An etching machine collects leaks in an upright round well inside its base. This part leads the liquid out through the rear wall to a hose.

Distances run rearward from the well's axis.

- The PVC well is 71 mm in bore and 76 mm outside, with a 22.1 mm side hole.
- The PVC rear wall lies from 55 to 65 mm, with a 22.4 mm hole on the same level axis.
- Both joints must be tight for good.
- A hose for 22 mm pipe is pushed on from outside and clamped. It needs at least 25 mm of grip. Nothing may reach more than 40 mm beyond the wall.
- It must pass 4 L/min with liquid standing 30 mm over its axis.
- Liquid: ferric chloride up to 50 °C, without pressure.
- 30 a year.

Both holes suit standard 22 mm PVC pipe, and PVC resists the etchant and welds to well and wall. So this is a sawn length of pipe with a 16 mm bore, with no fitting at either end.

The bore is 201 mm². At 30 mm of head the liquid runs at √(2 x 9.81 x 0.03) = 0.77 m/s, and with a discharge factor of 0.6 that makes 5.5 L/min, over the 4 asked.

The pipe starts 33 mm from the well's axis. That is 2.5 mm inside the bore, so the end goes right through the well's wall. It finishes at 95 mm, which leaves 30 mm outside for the hose and its clamp. The length is 62 mm. Both ends are square, since a soft hose slides over a plain end.

The model, in build123d:

```python
"""Leak outlet pipe. Its z runs rearward; z = 0 is the end in the well, 33 mm from the well's axis."""

from collections import defaultdict, namedtuple
from build123d import *

X = Vector(1, 0, 0)
Z = Vector(0, 0, 1)


def about(middle, half):
    return middle - half, middle + half


T = 10
THICK = 15
LENGTH = 925
PLINTH_D = 580
CENTRE = LENGTH / 2
DRAIN_Y = 90
DRAIN_Z = 61
DRAIN_VALVE_X, DRAIN_OUT_X = about(CENTRE, 251), about(CENTRE, 45)
SUMP_DRAIN_AT, RINSE_DRAIN_AT, OVERFLOW_AT, RINSE_TURN_X = (45, DRAIN_Y), (640, 370), (640, 300), CENTRE + 345
STANDPIPE_AT, OVERFLOW_Y, OVERFLOW_Z = (781, 40), 186, (92, 503)  # the overflow joins the drain behind its valve
WELL_AT = (780, 515)
LEAK_OUTLET_Z = 92
ROOF = 850
LANE, PASS = 245, 650  # the board's middle and underside
TRAY_Z = 558
RINSE_LEVEL = 594  # top of the standpipe
SUMP_Z = 182
SHELF = 1042
ROLLER_PITCH = 45
LOWER_X = [35 + ROLLER_PITCH * i for i in range(13)]
BETWEEN_X = [x + ROLLER_PITCH / 2 for x in LOWER_X]
Pipe = namedtuple("Pipe", "d bore socket_d inset depth elbow")
VP16 = Pipe(22, 16, 29, 13, 30, "Elbow")
VP25 = Pipe(32, 25, 40, 18, 40, "Suction elbow")
VU65 = Pipe(76, 71, 83, 42, 35, "Exhaust elbow")
UNION_NUT_D = 46
UNION_INSET = 8
Valve = namedtuple("Valve", "pipe length inset nut_from nut_to nut_d ball_d neck handle")
DN15, DN25 = Valve(VP16, 98, 23, 16, 35, UNION_NUT_D, 28, 44, 64), Valve(VP25, 130, 27, 23, 47, 66, 44, 56, 84)
EXHAUST_X, EXHAUST_Z, EXHAUST_TOP, COUPLING_L = (146, 640), 1189, 1302, 80
FILTER_X, FILTER_Y, FILTER_Z = (315, 447), 490, SHELF + THICK
PORT_H = 19
PORT_REACH = 60
PORT_Z, RETURN_Z, UNION_SEAT = FILTER_Z + PORT_H, 980, 78
OUTLET_Y, RISER_Y = about(FILTER_Y, 213)
FEED_Y, SPRAY_VALVE_Z = 665, 880
FEED_X = [x + 87 for x in FILTER_X]
HEADER_X, HEADER_Z = [BETWEEN_X[i] for i in (5, 7, 9)], (PASS + 120, PASS - 120)
MANIFOLD_X = about(HEADER_X[1], 117.5)
MANIFOLD_H = 50
MANIFOLD_SOCKET = 13
PUMP_X = 750
PUMP_Y = 135
PUMP_Z = 250
PUMP_INLET, PUMP_OUTLET = 236, (-43, 198, 84)  # the ends of its ports, from the fan end of the axis
PUMP_UNION_SEAT = 22
STRAINER_X, STRAINER_Y, CROSS_Y, DELIVERY_Z, RISER_UNION_Y = 300, 400, 510, 430, 618
SUCTION_VALVE_X = 625
OUTLET_X, OUTLET_AT_Y = PUMP_X + PUMP_OUTLET[0], PUMP_Y + PUMP_OUTLET[1]
UNION_Y = about(FILTER_Y, PORT_REACH + UNION_SEAT)
RUNS = {
    "sump drain": (VP16, (DRAIN_VALVE_X[0] - DN15.inset, DRAIN_Y, DRAIN_Z), "Sump drain nipple", (*SUMP_DRAIN_AT, DRAIN_Z),
                   "Sump drain pipe", (*SUMP_DRAIN_AT, SUMP_Z + T)),
    "rinse drain": (VP16, (DRAIN_VALVE_X[1] + DN15.inset, DRAIN_Y, DRAIN_Z), "Drain nipple", (RINSE_TURN_X, DRAIN_Y, DRAIN_Z), "Rinse rear pipe",
                    (RINSE_TURN_X, RINSE_DRAIN_AT[1], DRAIN_Z), "Rinse cross pipe", (*RINSE_DRAIN_AT, DRAIN_Z), "Rinse drain pipe", (*RINSE_DRAIN_AT, TRAY_Z)),
    "sump outlet": (VP16, (DRAIN_VALVE_X[0] + DN15.inset, DRAIN_Y, DRAIN_Z), "Drain cross pipe", (DRAIN_OUT_X[0], DRAIN_Y, DRAIN_Z),
                    "Drain outlet pipe", (DRAIN_OUT_X[0], 0, DRAIN_Z)),
    "rinse outlet": (VP16, (DRAIN_VALVE_X[1] - DN15.inset, DRAIN_Y, DRAIN_Z), "Drain cross pipe", (DRAIN_OUT_X[1] + VP16.inset, DRAIN_Y, DRAIN_Z)),
    "rinse spout": (VP16, (DRAIN_OUT_X[1], DRAIN_Y - VP16.inset, DRAIN_Z), "Drain outlet pipe", (DRAIN_OUT_X[1], 0, DRAIN_Z)),
    "overflow": (VP16, (DRAIN_OUT_X[1], DRAIN_Y + VP16.inset, DRAIN_Z), "Overflow nipple", (DRAIN_OUT_X[1], OVERFLOW_Y, DRAIN_Z), "Overflow cross pipe",
                 (OVERFLOW_AT[0], OVERFLOW_Y, OVERFLOW_Z[0]), "Overflow pipe", (*OVERFLOW_AT, OVERFLOW_Z[0]), "Overflow down pipe", (*OVERFLOW_AT, OVERFLOW_Z[1]),
                 "Overflow upper pipe", (*STANDPIPE_AT, OVERFLOW_Z[1]), "Standpipe", (*STANDPIPE_AT, RINSE_LEVEL)),
    "leak outlet": (VP16, (WELL_AT[0], WELL_AT[1] + 33, LEAK_OUTLET_Z), "Leak outlet pipe", (WELL_AT[0], PLINTH_D + VP16.depth, LEAK_OUTLET_Z)),
    "tank outlet": (VP25, (SUCTION_VALVE_X - DN25.inset, CROSS_Y, PUMP_Z), "Suction cross pipe", (STRAINER_X, CROSS_Y, PUMP_Z), "Strainer pipe",
                    (STRAINER_X, STRAINER_Y, PUMP_Z)),
    "suction": (VP25, (SUCTION_VALVE_X + DN25.inset, CROSS_Y, PUMP_Z), "Suction nipple", (PUMP_X, CROSS_Y, PUMP_Z), "Pump inlet pipe",
                (PUMP_X, PUMP_Y + PUMP_INLET + PUMP_UNION_SEAT, PUMP_Z)),
    "delivery": (VP16, (OUTLET_X, OUTLET_AT_Y, PUMP_Z + PUMP_OUTLET[2] + PUMP_UNION_SEAT), "Pump outlet pipe", (OUTLET_X, OUTLET_AT_Y, DELIVERY_Z), "Delivery pipe",
                 (OUTLET_X, CROSS_Y, DELIVERY_Z), "Delivery cross pipe", (FILTER_X[1], CROSS_Y, DELIVERY_Z), "Delivery rear pipe",
                 (FILTER_X[1], RISER_UNION_Y - UNION_INSET, DELIVERY_Z)),
    "riser": (VP16, (FILTER_X[1], RISER_UNION_Y + UNION_INSET, DELIVERY_Z), "Riser nipple", (FILTER_X[1], RISER_Y, DELIVERY_Z), "Riser pipe",
              (FILTER_X[1], RISER_Y, RETURN_Z - VP16.inset)),
    "upper inlet": (VP16, (FILTER_X[1] - VP16.inset, RISER_Y, RETURN_Z), "Inlet cross pipe", (FILTER_X[0], RISER_Y, RETURN_Z), "Filter drop pipe",
                    (FILTER_X[0], RISER_Y, PORT_Z), "Filter nipple", (FILTER_X[0], UNION_Y[1], PORT_Z)),
    "lower inlet": (VP16, (FILTER_X[1], RISER_Y, RETURN_Z + VP16.inset), "Filter drop pipe", (FILTER_X[1], RISER_Y, PORT_Z), "Filter nipple",
                    (FILTER_X[1], UNION_Y[1], PORT_Z)),
    **{name: (VP16, (feed, FEED_Y, SPRAY_VALVE_Z + DN15.inset), "Valve nipple", (feed, FEED_Y, RETURN_Z), "Offset pipe", (x, FEED_Y, RETURN_Z),
              "Return pipe", (x, OUTLET_Y, RETURN_Z), "Filter drop pipe", (x, OUTLET_Y, PORT_Z), "Filter nipple", (x, UNION_Y[0], PORT_Z))
       for name, x, feed in zip(("upper return", "lower return"), FILTER_X, FEED_X)},
    "upper feed": (VP16, (FEED_X[0], FEED_Y, HEADER_Z[0] + MANIFOLD_H / 2 - MANIFOLD_SOCKET), "Upper feed pipe",
                   (FEED_X[0], FEED_Y, SPRAY_VALVE_Z - DN15.inset)),
    "lower feed": (VP16, (MANIFOLD_X[1] - MANIFOLD_SOCKET, FEED_Y, HEADER_Z[1]), "Lower feed nipple", (FEED_X[1], FEED_Y, HEADER_Z[1]),
                   "Lower feed pipe", (FEED_X[1], FEED_Y, SPRAY_VALVE_Z - DN15.inset)),
    "entry exhaust": (VU65, (EXHAUST_X[0], LANE, EXHAUST_Z - VU65.inset), "Exhaust riser", (EXHAUST_X[0], LANE, ROOF + COUPLING_L - VU65.depth)),

    "exit exhaust": (VU65, (EXHAUST_X[0] + VU65.inset, LANE, EXHAUST_Z), "Exhaust cross pipe", (EXHAUST_X[1], LANE, EXHAUST_Z), "Exhaust riser",
                     (EXHAUST_X[1], LANE, ROOF + COUPLING_L - VU65.depth)),
    "exhaust outlet": (VU65, (EXHAUST_X[0], LANE, EXHAUST_Z + VU65.inset), "Exhaust outlet", (EXHAUST_X[0], LANE, EXHAUST_TOP)),
}


def aim(at, z_dir, x_dir=None):
    """The piece's origin at a point, its z along z_dir."""
    return Location(Plane(at, x_dir or (Z if abs(z_dir.X) > 0.5 else X), z_dir))


def lay_runs():
    """Each pipe's size and cut length, the places of pipes and elbows, and each run's copies with the way they point."""
    cuts, places, chains = {}, defaultdict(list), defaultdict(list)
    for run, (size, *way) in RUNS.items():
        points, names = [Vector(p) for p in way[::2]], way[1::2]
        heads = [(b - a).normalized() for a, b in zip(points, points[1:])]
        for k, (name, head) in enumerate(zip(names, heads)):
            turns = k + 1 < len(names)
            start, end = points[k] + head * (size.inset if k else 0), points[k + 1] - head * (size.inset if turns else 0)
            cuts[name] = size, (end - start).length
            laid = [(name, aim(start, head, heads[k - 1] if k else None))] + ([(size.elbow, aim(points[k + 1], heads[k + 1], -head))] if turns else [])
            for piece, place in laid:
                places[piece].append(place)
                chains[run].append((f"{piece}-{len(places[piece])}", head))
    return cuts, places, chains


PIPE_CUTS, PIPE_PLACES, CHAINS = lay_runs()


def ring(outside, inside, length):
    with BuildPart() as p:
        with BuildSketch():
            Circle(outside / 2)
            if inside:
                Circle(inside / 2, mode=Mode.SUBTRACT)
        extrude(amount=length)
    return p.part


name = "Leak outlet pipe"

size, length = PIPE_CUTS[name]

result = ring(size.d, size.bore, length)
```
